A fire nozzle throws its water out as a 90° cone. Sliding this part forward must turn the cone into a straight jet; 25 mm back, it must let it spread. Distances are from the O-ring on the barrel, with the part forward.

- Barrel: 93 mm outside, O-ring 88.5 × 3 mm in an 88.8 mm groove. Guide strips, 93.45 mm over their faces, end 33.1 mm behind and 31.1 mm ahead. All stay covered throughout the stroke.
- The cone meets a bore of this size between 49 and 58 mm ahead.
- Toothed ring: 111.7 mm outside, 93.6 mm bore, trapped by a head ring with an M116 × 1.5 internal thread, 12 mm long, starting 37 mm ahead, then a 112 mm bore.
- Push rod: 18 mm thick, 80 mm off the axis. A shoulder screw (M8 × 13, shoulder 10 × 25 mm, 1.6 mm washer) crosses it 21 mm ahead. Peak push 750 N.
- The rod's 29 mm guide ends 25 mm behind.
- Gritty water; 300 a year.

One long bore has to guide, seal and shape the jet, so the sleeve is turned from 6061 and hard-coated. The bore is 93.6 mm, which rides on the strips with 0.15 mm of play before coating.

It reaches from 34 mm behind the O-ring to 59 mm ahead. Forward, the front end just catches the whole cone. Drawn back, it still covers the front strip by 3 mm.

The bore's rear chamfer leads the sleeve over the O-ring, which stands 94.8 mm over its groove. A 0.5 mm chamfer would open to only 94.6 mm, and its edge could nick the ring when the sleeve is pushed on. The chamfer is therefore 0.8 mm: it opens to 95.2 mm, and ends 33.2 mm behind the O-ring, so the rear strip stays covered.

The rear is a 108 mm neck, which saves weight and passes under the rod's guide with 11.5 mm to spare. The head is 130 mm, thick enough for the screw. Its flat seat lies 64.5 mm from the axis, so the shoulder spans the rod with clearance at both sides. The M8 hole is 15.5 mm deep with a flat floor. That leaves 2.2 mm over the bore, so the sealing surface is not broken.

The front steps down to the M116 thread and a 111.8 mm end that carries the toothed ring.

The model, in build123d:

```python
"""Pattern sleeve; z runs forward along the jet, and the barrel's O-ring lies at z = 250."""

from typing import NamedTuple
from build123d import *

X = Vector(1, 0, 0)
Z = Vector(0, 0, 1)
CUT = Mode.SUBTRACT
BARREL_D = 93
SLEEVE_PLAY = 0.6
SLEEVE_BACK = 216
NECK_D = 108
HEAD_D = 130
HEAD_JOINT = 287
SLEEVE_FRONT = 309
HEAD_THREAD = 116
ACTUATOR_ROLL = 30
POST_AT = 271
COARSE = {3: 0.5, 4: 0.7, 5: 0.8, 6: 1, 8: 1.25, 10: 1.5, 12: 1.75}


def frame(origin, z=Z, x=None):
    return Location(Plane(origin, x_dir=x, z_dir=z))


def outline(points, on=Plane.XY):
    """A closed sketch; a point's third number chamfers that corner, or rounds it if negative."""
    with BuildSketch(on) as sketch:
        Polygon(*[p[:2] for p in points], align=None)
        for u, v, size in (p for p in points if len(p) == 3):
            corner = sketch.vertices().sort_by_distance((u, v, 0))[0]
            chamfer(corner, size) if size > 0 else fillet(corner, -size)
    return sketch.sketch


def turn(points, at=Location(), mode=Mode.ADD):
    """Revolves a half section of (diameter, height) points about the z axis of at."""
    revolve(at * outline([(p[0] / 2, *p[1:]) for p in points], Plane.XZ), Axis.Z.located(at), mode=mode)


def disc(d, at=(0, 0, 0), normal=Z, x=None):
    with BuildSketch(Plane(at, x_dir=x, z_dir=normal)) as sketch:
        Circle(d / 2)
    return sketch.sketch


class Drilled(NamedTuple):
    at: Vector
    along: Vector
    d: float
    depth: float  # to the end of the full diameter
    thread: float = 0  # depth of the thread
    pitch: float = 0
    sunk: float = 0  # countersink's diameter
    reamed: bool = False
    flat: bool = False  # by a flat-bottom drill

    @property
    def core(self):
        return self.d - self.pitch

    def seen(self, place):
        return self._replace(at=(place * Pos(self.at)).position, along=(place * Pos(self.along)).position - place.position)


def drilled(at, along, d, depth, **more):
    return Drilled(Vector(at), Vector(along), d, depth, **more)


def tapped(at, along, d, thread, pitch=None):
    pitch = pitch or COARSE[d]
    return drilled(at, along, d, thread + 3 * pitch, thread=thread, pitch=pitch)


def drill(holes):
    for hole in holes:
        mouth = [(hole.d, -hole.thread), (hole.core, -hole.thread)] if hole.thread else []
        top = [(hole.sunk, 0.5), (hole.sunk, 0), (hole.d, (hole.d - hole.sunk) / 2)] if hole.sunk else [(hole.d, 0.5)]
        point = [(hole.core, -hole.depth), (0, -hole.depth - (0 if hole.flat else 0.3 * hole.core))]
        turn([(0, 0.5), *top, *mouth, *point], frame(hole.at, -hole.along), CUT)


class Thread(NamedTuple):
    male: bool
    d: float
    pitch: float
    start: float
    end: float
    axis: Location = Location()
    flanks: int = 60


def rolled(angle):
    """Turned about the jet, from +x toward -y."""
    return Rot(0, 0, -angle)


SLEEVE_BORE = BARREL_D + SLEEVE_PLAY
SLEEVE_LEAD_IN = 0.8  # opens wider than the barrel's O-ring stands, and ends short of the rear guide strip
HEAD_BORE = 112
SLEEVE_THREAD = Thread(True, HEAD_THREAD, 1.5, HEAD_JOINT + 11, HEAD_JOINT + 2.5)
POST_FACE = HEAD_D / 2 - 0.5
POST_PLACE = rolled(ACTUATOR_ROLL) * frame((POST_FACE, 0, POST_AT), X)
POST_TAPPED, POST_DRILLED = 13.5, 15.5  # the hole's flat floor leaves a wall over the bore in which the sleeve's seal runs
POST_HOLE = tapped((0, 0, 0), -Z, 8, POST_TAPPED)._replace(depth=POST_DRILLED, flat=True).seen(POST_PLACE)

with BuildPart() as part:
    turn([(SLEEVE_BORE, SLEEVE_BACK, SLEEVE_LEAD_IN), (SLEEVE_BORE + 4, SLEEVE_BACK), (NECK_D, SLEEVE_BACK + 5), (NECK_D, 251, -3), (HEAD_D, 263, -2), (HEAD_D, HEAD_JOINT, 1), (HEAD_THREAD - 2.3, HEAD_JOINT), (HEAD_THREAD - 2.3, SLEEVE_THREAD.end),
          (HEAD_THREAD, SLEEVE_THREAD.end), (HEAD_THREAD, SLEEVE_THREAD.start, 1), (HEAD_BORE - 0.2, SLEEVE_THREAD.start), (HEAD_BORE - 0.2, SLEEVE_FRONT, 0.5), (SLEEVE_BORE, SLEEVE_FRONT)])
    extrude(POST_PLACE * disc(16.5), 3, mode=CUT)
    drill([POST_HOLE])

result = part.part
```
